- For a drone's right wing: the upper surface, 100.5 to 1,250 mm out from the centreline. One per aircraft, 200 a year.
- Datum: x forward, distances outward from the centreline, height from the chord plane, where the lower skin meets it.
- Leading edge at x 189 at the root, 154 at 406 out, 49 at 1,000 out. Trailing edge straight, x -135 to -169. The section rises about 12% of chord at the root and 10% further out.
- Ribs, spar and webs are bonded beneath, about 50 apart along the chord as far as 545 out, and wider apart beyond.
- Two boom posts, 12 × 16, pass through at x 94 and -65, 406 out.
- The aileron runs from 548 to 1,094 out. It hangs level with this skin on a flexible strip 10 wide, centred on the hinge line.
- Local suction up to 600 Pa; full sun, -20 to 60 °C.

Suction tries to lift this skin off its webs. Across 50 mm, 600 Pa gives 2.1 MPa in a 0.6 mm wall and a bulge near 0.3 mm, which the section can stand. Beyond 545 out the curve has to help, and the bulge there must be tested. I thermoform it from ASA sheet for the sun and the double curve, then rout and paint it.

The edge stops 0.09 mm above the chord plane. At the aileron the skin runs to 0.5 mm short of the hinge line. That leaves 4.5 mm of lap for the hinge strip and keeps the bend close to the surface, where the air sees only a narrow slit. The cut-out has 1 mm to spare at each end of the aileron.

The two post holes are 13.6 × 17.6 mm. The posts stay clear of the skin, so the bolts' clamping load never reaches it. The boom's pitching moment does, through the ribs bonded beneath, and comes on top of the 2.1 MPa from suction.

CAD program (FreeCAD, mm):

```python
"""Right wing upper skin."""

import math
import FreeCAD as App
import Part
from FreeCAD import Vector

SEAM = 0.09  # each half shell ends this far from its parting plane
RUN_OUT = 36  # bodies are faired on past their open ends, and cut there
HALF_SPAN = 1250
ROOT_Y = 100
PLANFORM = ((100, 189, 1.17), (250, 171, 1.06), (406, 154, 1.01), (540, 137, 1), (700, 113, 1), (850, 86, 1), (1000, 49, 1),
            (1100, 12, 1), (1170, -24, 1), (1215, -58, 1), (1240, -88, 0.85), (1250, -112, 0.35))
TRAILING_X = (-135, -169)  # at root and tip
SKIN, EDGE = 0.6, 0.6  # skin of wing and tail; half thickness of the trailing edge
STATIONS = [(k / 12) ** 2 for k in range(13)]
UPPER = (0, 1.8, 3.6, 5.4, 7.1, 8.6, 9.7, 10.2, 10, 8.85, 6.6, 3.45, 0)
ROOT_GAP = 0.5
AILERON_Y, AILERON_CHORD = (548, 1094), (67, 41)
BOOM_Y = 406
BOOM_BOLT_X = (94, -65)
INSERT_SIZE = (12, 16)
CONTROL_GAP = 1


def cos(degrees):
    return math.cos(math.radians(degrees))


def between(points, u):
    """Straight interpolation in a table of (u, v) whose u rises."""
    k = min(max(sum(p[0] <= u for p in points), 1), len(points) - 1)
    (u0, v0), (u1, v1) = points[k - 1], points[k]
    return v0 + (v1 - v0) * (u - u0) / (u1 - u0)


def blend(rows, x):
    """The row at x, on fair curves that pass through the given rows and never overshoot them."""
    k = min(max(sum(r[0] <= x for r in rows) - 1, 0), len(rows) - 2)
    step = rows[k + 1][0] - rows[k][0]
    t = (x - rows[k][0]) / step

    def slope(i, column):
        p, q = ((rows[j + 1][column] - rows[j][column]) / (rows[j + 1][0] - rows[j][0]) for j in (max(i - 1, 0), min(i, len(rows) - 2)))
        return 2 * p * q / (p + q) if p * q > 0 else 0

    return [(1 + 2 * t) * (1 - t) ** 2 * rows[k][c] + t * (1 - t) ** 2 * step * slope(k, c)
            + t * t * (3 - 2 * t) * rows[k + 1][c] + t * t * (t - 1) * step * slope(k + 1, c) for c in range(1, len(rows[0]))]


def trailing(y):
    return between([(ROOT_Y, TRAILING_X[0]), (HALF_SPAN, TRAILING_X[1])], y)


def foil_side(nose, tail, table, fullness=1):
    """(x, z) from nose to trailing edge on one side of an aerofoil."""
    chord = nose - tail
    return [(nose - u * chord, t * chord * fullness / 100 + EDGE * u) for u, t in zip(STATIONS, table)]


def wing_side(y, table, wall=0):
    """One side of the wing's section at y, wall inside the skin, with heights counted away from the chord."""
    nose, fullness = blend(PLANFORM, y)
    return [(x, z - wall) for x, z in foil_side(nose - 0.7 * wall, trailing(y) + wall / 2, table, fullness)]


def half_foil(points, y):
    """A half aerofoil at y, closed along the level of its nose."""
    line = [Vector(x, y, z) for x, z in points]
    heel = Vector(line[-1].x, y, line[0].z)
    curve = Part.BSplineCurve()
    curve.interpolate(Points=line, Parameters=[float(k) for k in range(len(line))])
    return Part.Wire([curve.toShape(), Part.LineSegment(line[-1], heel).toShape(), Part.LineSegment(heel, line[0]).toShape()])


def span_stations(start, end):
    """Stations that crowd toward the root, and much more toward the tip."""
    return [start + (end - start) * (cos(30) - cos(30 + 147 * k / 30)) / (cos(30) - cos(177)) for k in range(31)]


def aileron_hinge(y):
    return trailing(y) + between(list(zip(AILERON_Y, AILERON_CHORD)), y)


def round_corners(block, radius):
    """Round the upright edges of a tall block."""
    return block.makeFillet(radius, [e for e in block.Edges if e.BoundBox.ZLength > 100])


def wing_openings():
    """What is routed out of the upper skin."""
    y0, y1 = AILERON_Y[0] - CONTROL_GAP, AILERON_Y[1] + CONTROL_GAP
    ahead = CONTROL_GAP / 2
    corners = [(-200, y0), (aileron_hinge(y0) + ahead, y0), (aileron_hinge(y1) + ahead, y1), (-200, y1)]
    outline = Part.makePolygon([Vector(x, y, -60) for x, y in corners + corners[:1]])
    openings = [round_corners(Part.Face(outline).extrude(Vector(0, 0, 120)), 1.7)]
    length, width = INSERT_SIZE[0] + 1.6, INSERT_SIZE[1] + 1.6
    for x in BOOM_BOLT_X:
        corner = Vector(x - length / 2, BOOM_Y - 0.2 - width / 2, -60)
        openings.append(round_corners(Part.makeBox(length, width, 120, corner), 1.7))
    return openings


def wing_room(wall=SKIN):
    """The upper half of the wing, wall inside its skin. It runs on past the root."""
    sections = [half_foil(wing_side(y, UPPER, wall), y) for y in span_stations(ROOT_Y - 3 * RUN_OUT, HALF_SPAN - wall)]
    body = Part.makeLoft(sections, True, False, False, 8)
    root = ROOT_Y + ROOT_GAP - 10 * bool(wall)
    return body.common(Part.makeBox(1000, 2000, 1000, Vector(-500, root, -500)))


def wing_skin():
    skin = wing_room(0)
    skin = skin.common(Part.makeBox(1000, 2000, 1000, Vector(-500, -500, SEAM)))
    skin = skin.cut(wing_room())
    return skin.cut(wing_openings())


piece = wing_skin()

result = piece.mirror(Vector(0, 0, 0), Vector(0, 1, 0))
Part.show(result)
```
